I need the force-sensing link inside the manipulator's arm. It must read up to 3 N of vertical force at the needle and survive a knock of 15 N.

Datum is the mouth of the arm's sleeve, bore 15 mm. Two M3 set screws press from above, 29.5 and 34 mm behind it. An amplifier board, 12 mm wide, fixes with M2 screws 40 and 46 mm behind, its underside 3 mm below the axis. In front, an insulating collar (17 mm outside, 13 mm bore) begins 6 mm ahead and is glued on; a 2 mm pin enters from below at 9 mm. The needle acts 82 mm ahead. A 3 mm vacuum hose runs through lengthwise. Strain gauges are 18 × 4 mm, one above and one below. The shop has no wire eroder. Ten a year.

A single cantilever would read differently with every change of needle length, so this is a double beam: two parallel strips with four thin webs. It is turned from 7075-T6 for its high yield, then milled.

The beam is 5 mm wide and 10 high. Two 8.4 mm cross holes, 12 mm apart and joined by a 4 mm slot, leave webs of 0.8 mm, all within reach of a drill and an end mill. At 3 N a web bends with 1.5 × 6 = 9 N·mm, or 17 MPa. The tip's moment, 3 × 96 N·mm over 9.2 mm, adds 8 MPa. Five times that is still only about 125 MPa.

The free end is a 14.8 mm disc in the 15 mm sleeve, so it touches after 0.1 mm and takes the knock.

The hose passes beside the beam, through holes 4.3 mm off the axis. The tail is cut away for the board, and a flat under the set screws stops it turning.

The part in build123d (millimetres):

```python
"""Flexure. x runs forward along the arm's axis and z up; the mouth of the sleeve lies at x = 94."""

from collections import namedtuple
from functools import cache
from build123d import *

def both(half):
    """From -half to +half."""
    return (-half, half)


def grid(us, vs):
    return [(u, v) for u in us for v in vs]


Metric = namedtuple("Metric", "pitch clear head sink key")
METRIC = {2: Metric(0.4, 2.4, 3.8, 4.3, 1.5), 2.5: Metric(0.45, 2.9, 4.5, 5, 2), 3: Metric(0.5, 3.4, 5.5, 6, 2.5),
          4: Metric(0.7, 4.5, 7, 7.5, 3), 6: Metric(1, 6.6, 10, 11, 5), 8: Metric(1.25, 9, 13, 14, 6)}
Screws = namedtuple("Screws", "size length side seat joint points kind", defaults=["Screw"])
LEAD_IN = 0.4
PLAY = 0.03
CLOCKING_FLAT = (4.4, 0.5)  # width and depth of the flat under a set screw
ARM_FRONT = 94
SLEEVE_BORE = 15
FLEXURE_TAIL, FLEXURE_BOSS, BEAM_X, BEAM_WIDTH, BEAM_HEIGHT = 45, 58, (68, 92), 5, 10
BEAM_HOLES, BEAM_HOLE_D, BEAM_SLOT, TAIL_FLAT, HOSE_Y = (74, 86), 8.4, 4, -3, 4.3  # milled, not wire-eroded
OVERLOAD_GAP = 0.1  # the beam's free end meets the sleeve at 15 N
HOSE_HOLE, HOSE_ROOM_D, HOSE_ROOM_X = 3.2, 10, 95.5
COLLAR_D, COLLAR_X, COLLAR_BORE, COLLAR_STUD, BOND_LINE = 17, (100, 114), 13, 6.5, 0.05
COLLAR_PIN, COLLAR_PINS = (2, 4), (COLLAR_X[0] + 3, COLLAR_X[1] - 3)  # from below
AMPLIFIER = (46, 12, 1.6)
AMPLIFIER_SCREWS = Screws(2, 5, "+z", TAIL_FLAT + AMPLIFIER[2], TAIL_FLAT, grid((48, 54), [0]))
HERE = Location()
SIDES = {"+x": (1, 0, 0), "-x": (-1, 0, 0), "+y": (0, 1, 0), "-y": (0, -1, 0), "+z": (0, 0, 1), "-z": (0, 0, -1)}
HANGING = (Align.CENTER, Align.CENTER, Align.MAX)
CUT = Mode.SUBTRACT


def spots(side, level, points, at=HERE):
    """Places on the face that looks toward side; points are the other two coordinates in the order x, y, z."""
    axis = "xyz".index(side[1])
    across = (0, 1, 0) if axis == 0 else (1, 0, 0)
    return [at * Plane((*point[:axis], level, *point[axis:]), x_dir=across, z_dir=SIDES[side]).location for point in points]


def block(x, y, z, mode=Mode.ADD):
    """A box between three spans."""
    with Locations([tuple(sum(span) / 2 for span in (x, y, z))]):
        Box(*(abs(span[1] - span[0]) for span in (x, y, z)), mode=mode)


def rod(axis, span, d, points=((0, 0),), mode=Mode.ADD):
    """Cylinders along an axis."""
    with Locations(spots("+" + axis, max(span), points)):
        Cylinder(d / 2, abs(span[1] - span[0]), align=HANGING, mode=mode)


def outline(corners):
    """A polygon; a third number at a corner is its radius."""
    if sum(a[0] * b[1] - a[1] * b[0] for a, b in zip(corners, corners[1:] + corners[:1])) < 0:
        corners = corners[::-1]
    with BuildSketch() as sketch:
        Polygon(*[corner[:2] for corner in corners], align=None)
        for u, v, radius in [corner for corner in corners if len(corner) == 3 and corner[2]]:
            fillet(sketch.vertices().sort_by_distance((u, v, 0))[0], radius)
    return sketch.sketch


def turned(axis, profile, mode=Mode.ADD):
    """A profile of (diameter, place along the axis) revolved about x or z."""
    corners = [(along, d / 2) if axis == "x" else (d / 2, along) for d, along in profile]
    revolve(Plane.XZ * outline(corners), Axis.X if axis == "x" else Axis.Z, mode=mode)


def drill(places, d, depth):
    with Locations(places):
        Cylinder(d / 2, depth, align=HANGING, mode=CUT)


def thread(places, size, depth):
    """A blind tapped hole, drilled three pitches deeper."""
    drill(places, size, depth)
    drill(places, size - METRIC[size].pitch, depth + 3 * METRIC[size].pitch)


def tap(screws, at=HERE, through=0):
    """The tapped holes of a set of screws: blind, or through a wall of that thickness."""
    places = spots(screws.side, screws.joint, screws.points, at)
    if through:
        drill(places, screws.size, through)
    else:
        thread(places, screws.size, screws.length - abs(screws.seat - screws.joint) + 2 * METRIC[screws.size].pitch)


FLEXURE_FLAT = SLEEVE_BORE / 2 - CLOCKING_FLAT[1]
STUD_D, STOP_D = COLLAR_BORE - 2 * BOND_LINE, SLEEVE_BORE - 2 * OVERLOAD_GAP
FLEXURE = [(SLEEVE_BORE - 1, FLEXURE_TAIL), (SLEEVE_BORE - PLAY, FLEXURE_TAIL + 0.5), (SLEEVE_BORE - PLAY, BEAM_X[0]), (STOP_D, BEAM_X[0] + 1),
           (STOP_D, ARM_FRONT + 0.5), (COLLAR_D, ARM_FRONT + 0.5), (COLLAR_D, COLLAR_X[0]), (STUD_D, COLLAR_X[0]),
           (STUD_D, COLLAR_X[0] + COLLAR_STUD - LEAD_IN), (STUD_D - 2 * LEAD_IN, COLLAR_X[0] + COLLAR_STUD)]
PIN_HOLES = spots("-z", -COLLAR_D / 2, grid(COLLAR_PINS, [0]))


def solid_of(contour):
    """Closes an outer contour on the axis."""
    return [(0, contour[0][1]), *contour, (0, contour[-1][1])]


@cache
def make_flexure():
    """The force sensor: a double beam whose four thin webs carry the gauges."""
    with BuildPart() as part:
        turned("x", solid_of(FLEXURE))
        for way in both(1):
            block(BEAM_X, (way * BEAM_WIDTH / 2, way * COLLAR_D), both(COLLAR_D), CUT)
            block(BEAM_X, both(COLLAR_D), (way * BEAM_HEIGHT / 2, way * COLLAR_D), CUT)
        rod("y", both(BEAM_WIDTH), BEAM_HOLE_D, grid(BEAM_HOLES, [0]), CUT)
        block(BEAM_HOLES, both(BEAM_WIDTH), both(BEAM_SLOT / 2), CUT)
        block((FLEXURE_TAIL, FLEXURE_BOSS), both(COLLAR_D), (TAIL_FLAT, COLLAR_D), CUT)
        rod("x", (HOSE_ROOM_X, COLLAR_X[1]), HOSE_ROOM_D, mode=CUT)
        rod("x", (FLEXURE_BOSS, COLLAR_X[0] - 1.5), HOSE_HOLE, [(HOSE_Y, 0)], CUT)  # vacuum hose
        rod("x", (FLEXURE_BOSS, BEAM_X[0]), HOSE_HOLE, [(-HOSE_Y, 0)], CUT)  # gauge leads
        tap(AMPLIFIER_SCREWS, through=SLEEVE_BORE)
        block((FLEXURE_BOSS, BEAM_X[0]), both(COLLAR_D), (FLEXURE_FLAT, COLLAR_D), CUT)
        drill(PIN_HOLES[:1], COLLAR_PIN[0], COLLAR_D / 2)
    return part.part


result = make_flexure()
```
